We are building an outer-rotor motor for a drone and need the drum that carries its magnets and closes their field.

Datum: the underside of the aluminium rotor cap's 170 mm rim, which the drum meets. Below it the cap has a spigot of 162.09 mm diameter, 8 mm long, for a shrink fit. Two 3 mm pins enter the spigot from opposite sides, 4 mm below the datum. The bonded ring of 42 magnets is 161.9 mm outside and lies from 11 to 83 mm below the datum. A fixed cover begins at 93.5 mm.

Peak torque is 120 N·m and top speed 2940 rpm. Frost eases the shrink fit. Cooling air and rain reach the drum. Make 180 a year.

The drum is part of the magnetic circuit, so it must be steel. Mild S235 is turned from tube and painted.

The wall is 4 mm. A pole is 12 mm wide and half its flux turns each way, so with 0.8 T at the magnets the wall carries 0.8 × 6 / 4 = 1.2 T, below saturation. Strength does not decide it: speed adds less than 10 MPa, and the shrink fit at most 210,000 × 0.09 / 162 = 117 MPa at 20 °C. Heat tightens the fit, since aluminium grows more than steel: each kelvin adds up to 210,000 × 0.0000115 = 2.4 MPa, so the drum's upper end could reach the 235 MPa at which S235 yields when it is some 45 K warmer. A thicker wall would hardly lower that. If the end does stretch, the fit eases sooner in frost, and the pins take the torque.

One 162 mm bore serves both magnets and cap, cut in a single pass so that they run true to each other. The outside is 170 mm, flush with the cap. At 88 mm long the drum covers the magnets by 5 mm and stays 5.5 mm off the fixed cover.

Two 3 mm holes take the pins. If the shrink fit eases, each pin carries 120 / (2 × 0.081) = 740 N. A V-groove, 0.8 mm deep, runs round the outside over the magnets; there the field rises to 1.5 T.

CAD program (FreeCAD, mm):

```python
"""Rotor can. It stands on z = 0, its lower end; the cap's rim, the datum, meets it at z = 88.

DRUM, SEAM_Z and CAN_PIN_Z are heights in the whole motor, where the drum reaches from 46 to 134."""

import FreeCAD as App
import Part
from FreeCAD import Vector

MOTOR_D, DRUM = 170, (46, 134)
SEAM_Z, SEAM_DEPTH = 117, 0.8  # the turned line round the drum
CAN_BORE = 162
CAN_PIN_D = 3
CAN_PIN_Z = 130


def turned(profile):
    """Revolves a closed (radius, z) outline about Z."""
    points = [Vector(r, 0, z) for r, z in profile]
    face = Part.Face(Part.makePolygon(points + points[:1]))
    return face.revolve(Vector(0, 0, 0), Vector(0, 0, 1), 360)


def ring_profile(bore, outside, length, edge=0.4):
    a, b = bore / 2, outside / 2
    return [(a + edge, 0), (b - edge, 0), (b, edge), (b, length - edge), (b - edge, length), (a + edge, length), (a, length - edge), (a, edge)]


def through(at, along, diameter, length):
    start = Vector(at) - Vector(along).normalize() * (length / 2)
    return Part.makeCylinder(diameter / 2, length, start, Vector(along))


CAN_PROFILE = ring_profile(CAN_BORE, MOTOR_D, DRUM[1] - DRUM[0], 0.6)
SEAM_PROFILE = [(MOTOR_D / 2 + abs(side) - SEAM_DEPTH, SEAM_Z - DRUM[0] + side) for side in (2 * SEAM_DEPTH, 0, -2 * SEAM_DEPTH)]

can = turned(CAN_PROFILE)
can = can.cut(turned(SEAM_PROFILE))
can = can.cut(through((0, 0, CAN_PIN_Z - DRUM[0]), (0, 1, 0), CAN_PIN_D, MOTOR_D + 2))

result = can
Part.show(result)
```
